The piston of this single-acting cylinder carries a steel wedge on its front. Datum: the face that rests on the cap, x forward, in mm.

- Cylinder: 40 H8, anodised, 6 bar.
- Cap: a flat rim outside 35 diameter at x 0. Inside it a 30° cone leads down to a 21 bore, which ends at x −21.
- Wedge: seats at x 2.5, with a pilot 9.96 × 2 and an M8 stud reaching 16 behind the seat. Its 19 hexagon is turned by a socket.
- Return spring: 34.2 outside, 2.5 wire, seated at x 7.5, up to 100 N.
- Blade tails: at full travel they come back to x 7, within 13.4 of the axis.
- A rubber buffer, 35 to 41 diameter, lies 63 ahead and must be met after 28 of travel.

The wedge is pushed off centre, 15 to 28 ahead of the datum. Snapping gates throw the piston on the buffer. We make 2,000 a year.

All its surfaces are round about one axis, so it is turned from 6061-T6 bar, with grooves and wedge seat in one chucking, and anodised.

The buffer's place makes it 35 mm long. That length also holds two split guide rings, in grooves at 8.5 and 29 mm, so the wedge's side load falls between them. The metal is 39.5 mm across and stays 0.25 mm off the bore. A U-cup sits in a 32 mm groove near the back.

The 35 mm skirt bore centres the spring. A 29 mm seat, 5 mm deep, takes the wedge's hexagon, the socket and the tails' ends.

When the piston strikes, the wedge's mass bends the web behind that seat. The back is therefore a 30° cone, and the web grows from 3.7 mm at the seat's rim to 6.8 mm at the boss. The boss, 18 × 20 mm, holds a blind M8 thread, so no air leaks along the stud.

CAD program (CadQuery, mm):

```python
"""Piston."""

from math import radians, tan
import cadquery as cq

LEAD = 0.3  # chamfer at the mouths of fits
BORE_D = 40  # H8
PISTON_D, PISTON_L = BORE_D - 0.5, 7.5  # clear of the bore; to the spring's seat
GROOVE_D, GROOVE_W, GROOVE_X = 32, 3.3, 2.6
SKIRT_BORE, SKIRT_L = 35, 35  # centres the return spring; the piston's length without its boss
BAND_T = 1.55
BAND_GROOVE_W, BAND_X = 4.2, (8.5, 29)  # both rings stay in the bore, and the blades' tails press the wedge between them as it cuts
BOSS_D, BOSS_L = 18, 20  # holds the wedge's blind thread
BACK_D, BACK_ANGLE = 33, 30  # the coned back carries boss and wedge when the piston strikes the buffer or the cap
SEAT_D, SEAT_DEPTH, SEAT_R = 29, 5, 1  # sinks the wedge's hexagon, and takes the socket round it and the tails' ends
PISTON_CHAMFER = 0.5
PILOT_D, PILOT_DEPTH, PILOT_LEAD = 10, 2.5, 0.6  # H7, centres the wedge
STUD_D = 8
STUD_DRILL, STUD_TAPPED, STUD_DRILLED = 6.8, 18, 20
BACK_SLOPE = tan(radians(BACK_ANGLE))
BACK_L = (BACK_D - BOSS_D) / 2 * BACK_SLOPE
BAND_GROOVE_D = BORE_D - 2 * BAND_T
WEDGE_SEAT = PISTON_L - SEAT_DEPTH

r, floor = PISTON_D / 2, WEDGE_SEAT - STUD_DRILLED

# Boss, back, head, skirt, the spring's seat, and the wedge's seat, pilot and blind thread
piston = (
    cq.Workplane("XY")
    .polyline([
        (-BOSS_L, 0), (-BOSS_L, BOSS_D / 2 - PISTON_CHAMFER), (-BOSS_L + PISTON_CHAMFER, BOSS_D / 2),
        (-BACK_L, BOSS_D / 2), (0, BACK_D / 2), (0, r - PISTON_CHAMFER), (PISTON_CHAMFER, r),
        (SKIRT_L - LEAD, r), (SKIRT_L, r - LEAD), (SKIRT_L, SKIRT_BORE / 2 + LEAD), (SKIRT_L - LEAD, SKIRT_BORE / 2),
        (PISTON_L, SKIRT_BORE / 2), (PISTON_L, SEAT_D / 2),
    ])
    .lineTo(WEDGE_SEAT + SEAT_R, SEAT_D / 2)
    .tangentArcPoint((-SEAT_R, -SEAT_R), relative=True)
    .polyline([
        (WEDGE_SEAT, PILOT_D / 2 + PILOT_LEAD), (WEDGE_SEAT - PILOT_LEAD, PILOT_D / 2),
        (WEDGE_SEAT - PILOT_DEPTH, PILOT_D / 2), (WEDGE_SEAT - PILOT_DEPTH, STUD_D / 2), (WEDGE_SEAT - STUD_TAPPED, STUD_D / 2),
        (WEDGE_SEAT - STUD_TAPPED, STUD_DRILL / 2), (floor, STUD_DRILL / 2), (floor - STUD_DRILL / 2 * tan(radians(20)), 0),
    ], includeCurrent=True)
    .close()
    .revolve(360, (0, 0, 0), (1, 0, 0))
)

# Grooves for the seal and the two guide rings
for x, width, diameter in [(GROOVE_X, GROOVE_W, GROOVE_D)] + [(x, BAND_GROOVE_W, BAND_GROOVE_D) for x in BAND_X]:
    piston = piston.cut(cq.Workplane("YZ", origin=(x, 0, 0)).circle(BORE_D / 2).circle(diameter / 2).extrude(width))

result = piston
```
